A rotating cup steers the water of a small pump. It needs a top that closes it, so that the pump's pressure acts upward as well as downward, and that guides its upper end.

Measure from the cup's rim. The rim is 80 mm in outside diameter and 76.2 inside, and is broken at one side by a port 38 wide. Three posts, 6.5 in diameter, end level with it on a 65 mm circle at 60°, 180° and 300° from the port. They have pilots for 2.9 screws, whose heads are 2.4 high. The chamber's fixed roof is 6 above the rim. From it a 5 mm spindle hangs down on the axis, with its tip 1.6 below the rim. The pump lifts the cup, and this tip must stop it after 0.1 mm more. The chamber's bore is 81.5 here. The cup makes half turns against some 10 to 26 N mm of friction, in pool water with fine grit. One per machine, 30,000 a year.

Both the closing and the guiding fit in a shallow dish of acetal, which slides well on the spindle when wet. It is injection moulded, with core pins for the bore.

The plate is 2.4 mm thick and lies on the cup's rim. A low spigot, 1.5 mm deep, enters the cup with 0.15 mm of gap and centres it; it is cut away at the port and round the three posts.

In the middle stands a hub with a blind bore of 5.4 mm. The bore's floor is 1.7 mm below the rim, 0.1 under the spindle's tip, so the tip is the thrust stop. The hub rises to 5.2 mm, which guides the spindle over some 5 mm above its tapered tip.

A wall of the same height runs round the edge. The screw heads lie inside it, 0.4 mm lower, and everything stays at least 0.7 mm under the roof. Through the plate a 9.5 mm screw still has 7.1 mm for the post.

The part in build123d (millimetres):

```python
"""Diverter cap. It shuts the diverter, so that the pressure on it is balanced, and is its upper bearing on the chamber's spindle.
The diverter is the cup: its rim lies at Z = 160, its axis is Z, and its port faces +X."""

import math
from build123d import *

DRAFT = 1.0
DEEP_DRAFT = 0.6  # on ribs, bores and tall thin walls
CLEAR = 3.3
BOSS = 6.5
DUCT_HALF = 19.1
DUCT_FLOOR_Z = 125
PIVOT_Z = 120
DIVERTER_R = 40.4
DIVERTER_TOP = 160
DIVERTER_WALL = 2.7
BAFFLE_R = 32.5
BAFFLES = (60, 180, 300)
DIVERTER_FLOAT = (0.9, 0.1)
LUG_T = 2.4
CHAMBER_Z = (122.5, 166)
SPINDLE_D, SPINDLE_Z = 5, 158.4


def slope(degrees):
    return math.tan(math.radians(degrees))


def polar(r, degrees):
    return r * math.cos(math.radians(degrees)), r * math.sin(math.radians(degrees))


BAFFLE_SCREWS = [polar(BAFFLE_R, bearing) for bearing in BAFFLES]


def peg(x, y, d, z0, z1, draft=DRAFT):
    plane = Plane((x, y, z0), z_dir=(0, 0, 1 if z1 > z0 else -1))
    if not draft:
        return Solid.make_cylinder(d / 2, abs(z1 - z0), plane)
    return Solid.make_cone(d / 2, d / 2 - abs(z1 - z0) * slope(draft), abs(z1 - z0), plane)


def block(x0, x1, y0, y1, z0, z1, draft=DRAFT, r=0):
    (x0, x1), (y0, y1), lean = sorted((x0, x1)), sorted((y0, y1)), abs(z1 - z0) * slope(draft)
    wires = []
    for z, less in ((z0, 0), (z1, lean)):
        face = Face.make_rect(x1 - x0 - 2 * less, y1 - y0 - 2 * less, Plane(((x0 + x1) / 2, (y0 + y1) / 2, z)))
        wires.append((face.fillet_2d(r - less, face.vertices()) if r else face).outer_wire())
    return Solid.make_loft(wires, ruled=True)


def turned(points, rounds=()):
    """A section of (r, z) points turned about Z; rounds are (index of a point, radius)."""
    face = Face(Wire.make_polygon([(r, 0, z) for r, z in points]))
    for k, radius in rounds:
        face = face.fillet_2d(radius, [face.vertices().sort_by_distance((points[k][0], 0, points[k][1]))[0]])
    return Solid.revolve(face, 360, Axis.Z)


DIVERTER_FLOOR = (PIVOT_Z - LUG_T / 2, PIVOT_Z + LUG_T / 2)
DIVERTER_LEAN = (DIVERTER_TOP - DIVERTER_FLOOR[1]) * slope(DEEP_DRAFT)


def diverter_port():
    return block(25, 50, -DUCT_HALF + 0.5, DUCT_HALF - 0.5, DUCT_FLOOR_Z, DIVERTER_TOP, -DEEP_DRAFT)


DIVERTER_CAP_Z = DIVERTER_TOP + LUG_T

low, face, rim = DIVERTER_TOP, DIVERTER_CAP_Z, CHAMBER_Z[1] - 0.8
r, spigot, bore, seat = DIVERTER_R - DIVERTER_LEAN, DIVERTER_R - DIVERTER_WALL + DIVERTER_LEAN - 0.15, SPINDLE_D / 2 + 0.2, SPINDLE_Z - DIVERTER_FLOAT[1]
with BuildPart() as cap:
    add(turned([(spigot - 1.6, low), (spigot - 1.5, low - 1.5), (spigot - 0.4, low - 1.5), (spigot, low - 1), (spigot, low)]))
    add([diverter_port(), *(peg(x, y, 2 * BOSS + 1, low, low - 2, 0) for x, y in BAFFLE_SCREWS)], mode=Mode.SUBTRACT)
    hub = [(5, face), (4.9, rim), (bore + 0.5, rim), (bore + 0.07, rim - 0.5), (bore, seat), (0, seat), (0, seat - 2), (4.9, seat - 2), (5, low)]
    add(turned([(r, low), (r - 0.1, rim), (r - 2, rim), (r - 2.1, face), *hub]))
    add([peg(x, y, CLEAR, low - 1, face + 1, 0) for x, y in BAFFLE_SCREWS], mode=Mode.SUBTRACT)

result = cap.part
```
